Grass and grit must be kept out of the open gear in a mower's wheel where the side plate's round rim, 87.5 mm in radius about the axle, is interrupted by a flat steel panel. Taking the axle and the panel's outer face as datums, the panel is flat over about 77° of arc just outside that radius and then rises at both ends to meet the rim, while the turning tyre begins 8 mm out from the panel at a radius of 90 mm and must not be touched. The piece stays on the plate for life, carries no working load beyond knocks and packed wet grass, and is needed 100,000 times a year.

What is missing is a short stretch of wall, so a curved strip is enough. It is blanked from 1.5 mm DC01 and pressed to an inside radius of 87.65 mm, so it passes just outside the plate's rim. It is welded to the panel and coated with the plate.

The strip is 7 mm high, which leaves 1 mm to the plane of the tyre's inner face. Its outside radius is 89.15 mm, so it also stays inside the tyre's 90 mm edge.

The foot covers the 77° of flat panel. Above it, each end slopes outward by another 10°, so the top edge spans 97°. The sloping ends follow the rising sheet and let the strip overlap the rim, where square ends would leave a notch. One plain outline and a single curve keep the tooling simple.

The part in CadQuery (millimetres):

```python
"""Gear guard. An arc about z that stands on the panel; its ends ramp up the panel's walls."""

import math

import cadquery as cq

DISC_R = 87.5
GUARD_T = 1.5
GUARD_H = 7
GUARD_FOOT = 77
GUARD_RAMP = 10
GUARD_R = DISC_R + 0.15

foot, top = (
    GUARD_R * math.sin(math.radians(angle))
    for angle in (GUARD_FOOT / 2, GUARD_FOOT / 2 + GUARD_RAMP)
)
ramps = (
    cq.Workplane("YZ")
    .polyline([(-foot, 0), (foot, 0), (top, GUARD_H), (-top, GUARD_H)])
    .close()
    .extrude(2 * GUARD_R)
)
guard = (
    cq.Workplane("XY")
    .circle(GUARD_R + GUARD_T)
    .circle(GUARD_R)
    .extrude(GUARD_H)
    .intersect(ramps)
)

result = guard
```
